When a linear carriage is off its rail, something must stop two rows of 4 mm balls from dropping into the empty channel; on the rail, the same part has to lie inside the rail's side groove without touching. From the rail's centre plane and the mid-plane between rows, ball centres are 10 mm out and 3.1 to each side, the groove's floor is 6.2 out and 6.8 high, a steel insert's nose stands 9.8 out, and the guide strip beyond each row ends in an edge 10.3 out and 5.28 from the mid-plane. The body is 65.6 mm long, and the end caps offer sockets 1.1 x 1.9 mm, 3.3 deep, centred 7.9 out on the mid-plane; 100,000 a year are needed.

The bar is held only at its ends, over a 65 mm span, so it needs stiffness: PBT with 30% glass. It is injection moulded and drawn sideways, which keeps the section, and so the ball gap, the same all along.

The section starts 6.5 mm out, 0.3 mm off the groove's floor, and ends 0.1 mm short of the insert's nose. It is 6.2 mm high, with a 2.2 mm radius hollowed out for each row. That puts its corners 7.8 mm out, 3.32 mm from the guide strip's edge, so a 4 mm ball can't pass until the bar gives about 0.85 mm.

Tenons of 1 x 1.8 mm, 2.6 mm long, enter the caps' sockets with 0.2 mm lead-ins. They stop 0.8 mm from the socket floor with the bar centred, which leaves room for the gate mark on one tip.

The part in CadQuery (millimetres):

```python
"""Holding web. The bar between the two rows of a leg, which keeps the balls in off the rail. z = 0 lies between the rows."""

import cadquery as cq

RAIL_W = 20
WAIST_Y = 6.2
RAIL_GAP = 0.3
PLAY = 0.1
WAY_D = 4.4
ROW = 3.1
LOAD_Y = RAIL_W / 2
BODY_L = 65.6
NOSE_Y = 9.8
WEB_Y, WEB_L = WAIST_Y + RAIL_GAP, BODY_L - 2 * PLAY
TENON_Y, TENON_W, TENON_H, TENON_L, TENON_LEAD = 7.9, 1, 1.8, 2.6, 0.2  # the web's ends sit in the caps

web = (
    cq.Workplane("YZ")
    .moveTo(WEB_Y, 0)
    .rect(NOSE_Y - PLAY - WEB_Y, 2 * ROW, centered=(False, True))
    .extrude(WEB_L / 2, both=True)
)
ways = (
    cq.Workplane("YZ")
    .pushPoints([(LOAD_Y, -ROW), (LOAD_Y, ROW)])
    .circle(WAY_D / 2)
    .extrude(WEB_L / 2, both=True)
)
tenon = (
    cq.Workplane("XY")
    .box(WEB_L + 2 * TENON_L, TENON_W, TENON_H)
    .faces("<X or >X")
    .edges()
    .chamfer(TENON_LEAD)
    .translate((0, TENON_Y, 0))
)

result = web.cut(ways).union(tenon)
```
